The tow coupling of a driverless tractor hangs behind its deck on two arms; this is the left one, which also carries the cables, 120 a year. Datum: the frame's rear face, the arm's middle line and the deck's top (x forward, y left, mm). At the rear it meets a post of 70 × 40 section, 40 along x, mitred at the top corner 40 above the deck. M8 threads lie under the deck at x = 390 and 510, y = −20, and an 8 mm dowel at x = 450; the bolts go in from above. The cabinet's wall stands at x = 580. Leads with plugs, each through a 25 mm grommet, enter from below at (170, −5) and leave upward at (516, 13). A mast over (110, 0) sends its lead down and out at (110, −5). The rack pulls back with 500 N, 113 below the arm's middle.

The arm has to be a beam and a cable duct at once, so it is S235 hollow section, 70 × 40 × 3 mm. It lies flat on the deck and is sawn to 542 mm with a 45° mitre for the post.

The weakest place between post and bolts is x = 110, where 25 mm holes go through top and bottom. There the pull gives 500 × 113 / 5,180 = 11 MPa in bending and 1 MPa in tension.

Each bolt has a 9 mm hole in the lower wall and a 16 mm hole above it in the upper one. The head so clamps the lower wall alone and can't crush the section. The dowel's hole is 8.5 mm.

The cable holes are 25 mm and go through one wall each. The outlet lies 33.5 mm off the nearer bolt, which leaves 13 mm of wall between the holes.

CAD program (build123d, mm):

```python
"""Left arm."""

from functools import cache
from build123d import *

CLEAR = {3: 3.4, 4: 4.5, 5: 5.5, 6: 6.6, 8: 9, 10: 11, 12: 13.5}  # ISO 273 clearance holes
GROMMET = 25
DOWEL_HOLE = 8.5


def grid(xs, ys):
    return [(x, y) for x in xs for y in ys]


HALF_W = 375
DRIVER_HOLE = 16  # for a straight driver and its bolt
ARM_X = (-930, -385)
ARM_W = 70
ARM_H = 40
ARM_T = 3
ARM_Y = HALF_W - ARM_W / 2
ARM_BOLTS = grid((-540, -420), (320,))
ARM_DOWELS = [(-480, 320)]
ARM_INLETS, ARM_OUTLET = grid((-820, -760), (335,)), (-414, 353)
MAST_X = ARM_INLETS[0][0]
MAST_HOLE = GROMMET


def at_x(x):
    """Sketch in y and z; extrudes toward +x."""
    return Plane.YZ.offset(x)


def discs(centres, d, plane=Plane.XY):
    with BuildSketch(plane) as sketch:
        with Locations(*centres):
            Circle(d / 2)
    return sketch.sketch


def tube(w, h, wall, plane):
    """EN 10219 hollow section."""
    with BuildSketch(plane) as sketch:
        RectangleRounded(w, h, 2 * wall)
        RectangleRounded(w - 2 * wall, h - 2 * wall, wall, mode=Mode.SUBTRACT)
    return sketch.sketch


def coupling_arm(side):
    """Along x from the mitred corner; z = 0 is the section's middle, 20 above the deck's top. The left one carries the leads. The bolts go in through plugged holes in its top"""
    local = lambda points: [(x - ARM_X[0], side * (y - ARM_Y)) for x, y in points]
    holes = [(ARM_BOLTS, CLEAR[8], -1), (ARM_DOWELS, DOWEL_HOLE, -1), (ARM_BOLTS, DRIVER_HOLE, 1)]
    holes += [([(MAST_X, ARM_Y)], MAST_HOLE, 1), (ARM_INLETS, GROMMET, -1), ([ARM_OUTLET], GROMMET, 1)] * (side > 0)
    with BuildPart() as arm:
        extrude(tube(ARM_W, ARM_H, ARM_T, at_x(0)), ARM_X[1] - ARM_X[0] - ARM_T)
        split(bisect_by=Plane((ARM_H / 2, 0, 0), z_dir=(1, 0, 1)))
        for centres, d, way in holes:
            extrude(discs(local(centres), d), way * ARM_H, mode=Mode.SUBTRACT)
    return arm.part


@cache
def make_left_arm():
    return coupling_arm(1)


result = make_left_arm()
```
